- Lower bearing of a micro servo's output shaft; it also centres the position sensor.
- Datum: top of an aluminium deck, z = 0. The deck has a 2.38 mm hole with a recess 3.6 across and 0.3 deep on top. Its underside is at −1.15.
- Shaft: ground journal 1.59 across, reaching down to −1.45. Above it a 2.1 mm neck stands 0.05 over the deck and comes down when the arm is pushed.
- Sensor: glued under the deck with a 0.05 mm gap for the glue, with a locating bore 2.43 across and 0.35 deep.
- Sideways load about 32 N at stall with a 10 mm arm. The shaft swings to and fro, greased.
- 10,000 a year.

A slow, swinging, greased journal suits phosphor bronze: 32 N over about 1.6 × 1.3 mm is 15 MPa. The wall is only 0.4 mm, too thin to sinter well, so the bush is turned from bar.

The body is 2.4 mm, pressed 0.02 mm tight. Pressing closes the bore, so it is sized to 1.6 mm afterwards. The 3.2 × 0.3 mm flange fills the recess's depth and ends flush with the deck. A push on the arm lands on it and passes into the deck, not through the press fit.

At 1.5 mm long, the bush stands 0.35 mm out below and enters the sensor's bore with 0.03 mm of play. Sensor and shaft then share one centre. A 0.1 mm chamfer on that end starts both the pressing and the sensor. The bore's mouth has a small countersink.

The part in CadQuery (millimetres):

```python
"""Bush. Here z = 0 is its lower end; the deck's top is at z = 1.5."""

import cadquery as cq

SMALL_LEAD_IN = 0.1  # where the wall leaves no room for more
END_PLAY = 0.05  # of the shaft; also the width of the countersink round the bore
BUSH_BORE = 1.6  # sized after pressing
BUSH_D = 2.4  # turned and greased: its wall is too thin to sinter
BUSH_L = 1.5
BUSH_FLANGE_D = 3.2
BUSH_FLANGE_T = 0.3

bush = (
    cq.Workplane("XY")
    .circle(BUSH_D / 2)
    .extrude(BUSH_L)
    .faces("<Z")
    .edges()
    .chamfer(SMALL_LEAD_IN)
    .faces(">Z")
    .workplane()
    .circle(BUSH_FLANGE_D / 2)
    .extrude(-BUSH_FLANGE_T)
    .faces(">Z")
    .workplane()
    .cskHole(BUSH_BORE, BUSH_BORE + 2 * END_PLAY, 90)
)

result = bush
```
